When the volume unit of a pipette is taken out for service, its return spring would throw the piston out of the barrel. A retainer prevents that. Heights count from the barrel's upper rim.

- The barrel's bore is Ø10.5 mm. Two windows, left and right, are 4.2 mm wide and reach from −3.7 to −1.9 mm.
- The piston's cap has a flange of Ø9.1 mm, whose top lies at −5 mm in use, and a boss of Ø6.2 mm up to −2 mm. The retainer mustn't touch it in use. With the unit out, the spring pushes the flange up with about 4 N.
- In the pipette, a fixed boss of up to Ø5.6 mm comes down through the retainer to the rim. A socket round it gives a room of Ø12.9 mm, 10 mm high.
- Fingers release the retainer without tools.
- Air above the piston must pass freely.
- It is autoclaved at 121 °C, and 20,000 are made a year.

Fingers can't reach pins inside a Ø10.5 mm barrel, so the retainer brings its release outside. Two arms stand 9.5 mm above the rim, joined at the top by a ring, and a pinch draws their pins out of the windows. The room above the rim is 10 mm high, so 0.5 mm is left.

The pins reach about 0.6 mm into the windows. Their tops are flat, to hold against the spring, and their undersides slope, to click in. The arms are about 1.2 mm thick and bend over 9.6 mm. Clicking in, the barrel presses on the pins themselves: 1.5 × 1.2 × 0.6 / 9.6² = 1.2% strain. A pinch can press only above the rim, about 4 mm below the ring, and has to bend the arms more sharply to draw the pins as far: 3 × 1.2 × 0.6 / (4 × (3 × 9.6 − 4)) = 2.2%. PP takes that repeatedly, and it survives the autoclave.

The arms' feet end 1 mm above the cap's flange and overlap it by 0.6 mm a side, so they catch it only when the unit is out. The ring's Ø6.4 mm hole lets the fixed boss through, and air passes between the arms.

It is injection moulded. The arms widen toward the ring by 3° a side, which gives the mould's halves a sloped edge to shut on.

The model, in OpenSCAD:

```openscad
// Retainer. Keeps the piston in when the volume unit is out. Its two arms stand above the cylinder, and a pinch frees their pins.
// Heights here count from the arms' feet, which lie 4 mm below the barrel's upper rim.

$fn = 96;

DRAFT = 0.009;  // half a degree, on cores and walls
SHUT_OFF = tan(3);  // lean of an edge along which the halves of a mould shut on each other
BARREL_R = 6.5;
RETAINER_H = 13.5;
RETAINER_R = 5.15;
RETAINER_T = 2;
RETAINER_BORE_R = 3.2;
PIN_W = 4;
PIN_X = 3.95;
PIN_R = 5.85;
PIN_H = 2.1;
ROUND_R = 0.4;

under = RETAINER_H - RETAINER_T;
eps = 0.01;

// The retainer's arms widen from their pins to the ring.
function arm_half_width(z) = PIN_W / 2 + SHUT_OFF * (z - PIN_H);

// The outer wall narrows from the pins to the top.
function wall_r(z) = RETAINER_R - DRAFT * (z - PIN_H);

// Ring, arms and pins as one turned body, rounded at its top outer edge
module body() {
    round_z = RETAINER_H - ROUND_R;
    round_x = wall_r(round_z) - ROUND_R * sqrt(1 + DRAFT * DRAFT);
    lean = atan(DRAFT);
    steps = 16;

    rotate_extrude()
        polygon(concat(
            [
                [RETAINER_BORE_R, 0],
                [RETAINER_R - 0.2, 0],
                [PIN_R, PIN_H - 0.5],
                [PIN_R, PIN_H],
                [RETAINER_R, PIN_H]
            ],
            [
                for (i = [0 : steps])
                    let (a = lean + (90 - lean) * i / steps)
                    [round_x + ROUND_R * cos(a), round_z + ROUND_R * sin(a)]
            ],
            [[RETAINER_BORE_R, RETAINER_H]]
        ));
}

// Space between the arms, rounded where they meet the ring
module slot() {
    below = 1;  // keeps the rounding of the lower corners clear of the part
    foot_x = PIN_X + 0.2 * below / under;

    rotate([90, 0, 0])
        linear_extrude(2 * BARREL_R, center = true)
            offset(r = ROUND_R) offset(delta = -ROUND_R)
                polygon([
                    [-foot_x, -below],
                    [foot_x, -below],
                    [PIN_X - 0.2, under],
                    [0.2 - PIN_X, under]
                ]);
}

// Space beside the arms
module flank(side) {
    rotate([90, 0, 90])
        linear_extrude(2 * BARREL_R, center = true)
            polygon([
                [side * arm_half_width(-eps), -eps],
                [side * arm_half_width(under), under],
                [side * BARREL_R, under],
                [side * BARREL_R, -eps]
            ]);
}

difference() {
    body();
    slot();
    for (side = [1, -1])
        flank(side);
}
```
